Design the catch that holds the foot of a meter box's front cover shut, worked by a finger without tools and secured by a wire seal or a padlock with an 8 mm shackle. It turns on a 4 mm shoulder rivet in the cover's face, with 2.2 mm between cover and rivet head, part of it taken by a 0.5 mm wave washer; with that pivot as datum, a fixed steel keeper, 1.5 mm thick, lies level with its top 3 mm below, its near end 16.5 mm to the left, and a slot in it from 20.75 to 42.25 mm to the left, 3.4 mm wide from front to back, from 0.4 mm behind the cover's face to 3 mm in front of it. It may hang up to 60 mm below the pivot, lives outdoors in rain at -30 to 60 °C, and is made 50,000 times a year.

A hook that swings down through the keeper's slot locks the cover with one moving part. It is stamped from 1.5 mm stainless 304 and left bare, because paint would rub off in the slot.

The hook is a band between radii of 25.5 and 41 mm about the pivot. It therefore clears the slot's ends, with over 1 mm to spare at the outer one. The arm's underside comes to rest on the keeper's near corner, so it needs no separate stop.

Shut, the hook hangs below the keeper with a 10 mm hole for the shackle. The hole's upper edge is 8 mm below the keeper, which leaves the padlock room. A 10 x 2.3 mm slot beside it takes the seal's wire. 

A tab about 20 mm long is folded forward along the top for the finger. A small notch at its end keeps the fold from tearing the arm. The pivot hole is 4.2 mm.

The model, in OpenSCAD:

```openscad
// Latch.

$fn = 180;

LATCH_T = 1.5;
EYE_R = 6;
ARM_TOP = 9;
ARM_TAPER = 12;
HOOK_OUT = 41;
HOOK_IN = 25.5;
HOOK_ANGLE = 45;
TAB_END = -21;
TAB_H = 7;
TAB_RELIEF = 2.4;
TAB_ROOT = ARM_TOP - 2 * LATCH_T;
TAB_START = -sqrt(pow(HOOK_OUT, 2) - pow(TAB_ROOT, 2));
LOCK_D = 10;
LOCK_AT = [-28.7, -16.9];
SEAL_SLOT = [10, 2.3];
SEAL_AT = [-32.5, -8.2];
SHOULDER_D = 4;

EYE_CORNER_R = ARM_TOP - 1;
HOOK_CORNER_R = 3;
RELIEF_R = 0.75;
eps = 0.01;

function polar(r, a) = r * [cos(a), sin(a)];

// Points of an arc about c, from angle a to angle b.
function arc(c, r, a, b) =
    let (n = ceil($fn * abs(b - a) / 360))
    [for (i = [0:n]) c + polar(r, a + (b - a) * i / n)];


// Section of a strip that is bent up at a right angle, with inside radius r.
module strip(start, end, h, t, r) {
    bend = [end - t - r, t + r];
    polygon(concat(
        [[start, 0]],
        arc(bend, r + t, -90, 0),
        [[end, h], [end - t, h]],
        arc(bend, r, 0, -90),
        [[start, t]]
    ));
}


module latch_outline() {
    relief_x = TAB_END + TAB_RELIEF;
    relief_y = TAB_ROOT - 0.8;

    // Directions from the eye to the centres of the hook's corner fillets
    toe = 180 + HOOK_ANGLE;
    r_out = HOOK_OUT - HOOK_CORNER_R;
    r_in = HOOK_IN + HOOK_CORNER_R;
    r_crook = HOOK_IN - HOOK_CORNER_R;
    toe_out = toe - asin(HOOK_CORNER_R / r_out);
    toe_in = toe - asin(HOOK_CORNER_R / r_in);
    crook = 180 - ARM_TAPER + asin((EYE_R + HOOK_CORNER_R) / r_crook);

    difference() {
        polygon(concat(
            arc([EYE_R - EYE_CORNER_R, ARM_TOP - EYE_CORNER_R], EYE_CORNER_R, 0, 90),
            // relief beside the tab
            arc([relief_x + RELIEF_R, ARM_TOP - RELIEF_R], RELIEF_R, 90, 180),
            arc([relief_x - RELIEF_R, relief_y + RELIEF_R], RELIEF_R, 0, -90),
            arc([TAB_END + RELIEF_R, relief_y + RELIEF_R], RELIEF_R, -90, -180),
            [[TAB_END, TAB_ROOT]],
            // hook
            arc([0, 0], HOOK_OUT, 180 - asin(TAB_ROOT / HOOK_OUT), toe_out - 0.1),
            arc(polar(r_out, toe_out), HOOK_CORNER_R, toe_out, toe + 90),
            arc(polar(r_in, toe_in), HOOK_CORNER_R, toe + 90, toe_in + 180),
            arc([0, 0], HOOK_IN, toe_in - 0.1, crook + 0.1),
            arc(polar(r_crook, crook), HOOK_CORNER_R, crook, 90 - ARM_TAPER),
            // eye
            arc([0, 0], EYE_R, 270 - ARM_TAPER, 360)
        ));
        circle(d = SHOULDER_D + 0.2);
        translate(LOCK_AT)
            circle(d = LOCK_D);
        translate(SEAL_AT)
            hull()
                for (s = [-1, 1])
                    translate([s * (SEAL_SLOT[0] - SEAL_SLOT[1]) / 2, 0])
                        circle(d = SEAL_SLOT[1]);
    }
}


module tab() {
    length = TAB_END - TAB_START;
    translate([TAB_END, 0, 0])
        rotate([90, 0, 90])
            translate([0, 0, -length])
                linear_extrude(length)
                    strip(TAB_ROOT - 1, ARM_TOP, TAB_H, LATCH_T, LATCH_T);
}


union() {
    linear_extrude(LATCH_T)
        latch_outline();
    tab();
}
```
